In the top of a micro servo's plastic housing, a bearing must guide the output shaft and take its end thrust both ways. Heights count from the housing's top face: a 5.0 mm hole runs down 1.2 mm from it, the shaft's 3.98 mm journal fills the hole's length, a 4.8 mm collar on the shaft faces upward 1.25 mm below, and the horn's foot, a ring from 4.3 to 5.0 mm across, faces downward 0.40 mm above. Side load reaches 100 N at stall on 1.15 mm of journal, the shaft swings at up to 750°/s in grease, and 5,000 bearings a year are wanted.

The load is high but the motion slow and short: 100 / (4 × 1.15) = 22 MPa, which greased phosphor bronze carries. A plain turned bush is therefore enough.

The bore is reamed to 4.0 mm, giving 0.02 mm of running play. Collar and horn are 1.65 mm apart. The bush is 1.55 mm long, 1.2 mm in the hole and 0.35 mm of flange, so 0.05 mm stays free at each end. The horn's push goes into the flange and the shaft's pull into the lower end, so neither reaches the gears.

The flange is 5.6 mm across. It covers the horn's whole foot and stops the bush at the right depth. The seat is knurled to 5.03 mm, so its crests bite into the plastic, and a 0.15 mm chamfer leads it in.

CAD program (FreeCAD, mm):

```python
"""Output bush. The seat is knurled; the flange lies on the housing's top face, under the horn.

Heights count from the bush's lower end, 1.2 mm below that face.
"""

import FreeCAD as App
import Part
from FreeCAD import Vector

PRESS = 0.03
SMALL_LEAD_IN = 0.15
BUSH_D, BUSH_BORE, BUSH_L, BUSH_FLANGE_D, BUSH_FLANGE_T = 5, 4, 1.2, 5.6, 0.35
BUSH_EDGE = 0.1

bush = Part.makeCylinder((BUSH_D + PRESS) / 2, BUSH_L)
bush = bush.makeChamfer(SMALL_LEAD_IN, [e for e in bush.Edges if abs(e.CenterOfMass.z) < 1e-4])
flange = Part.makeCylinder(BUSH_FLANGE_D / 2, BUSH_FLANGE_T, Vector(0, 0, BUSH_L))
bush = bush.fuse(flange).removeSplitter()

bush = bush.cut(Part.makeCylinder(BUSH_BORE / 2, BUSH_L + BUSH_FLANGE_T))
sink_r = BUSH_BORE / 2 + BUSH_EDGE
bush = bush.cut(Part.makeCone(sink_r, 0, sink_r))

result = bush
Part.show(result)
```
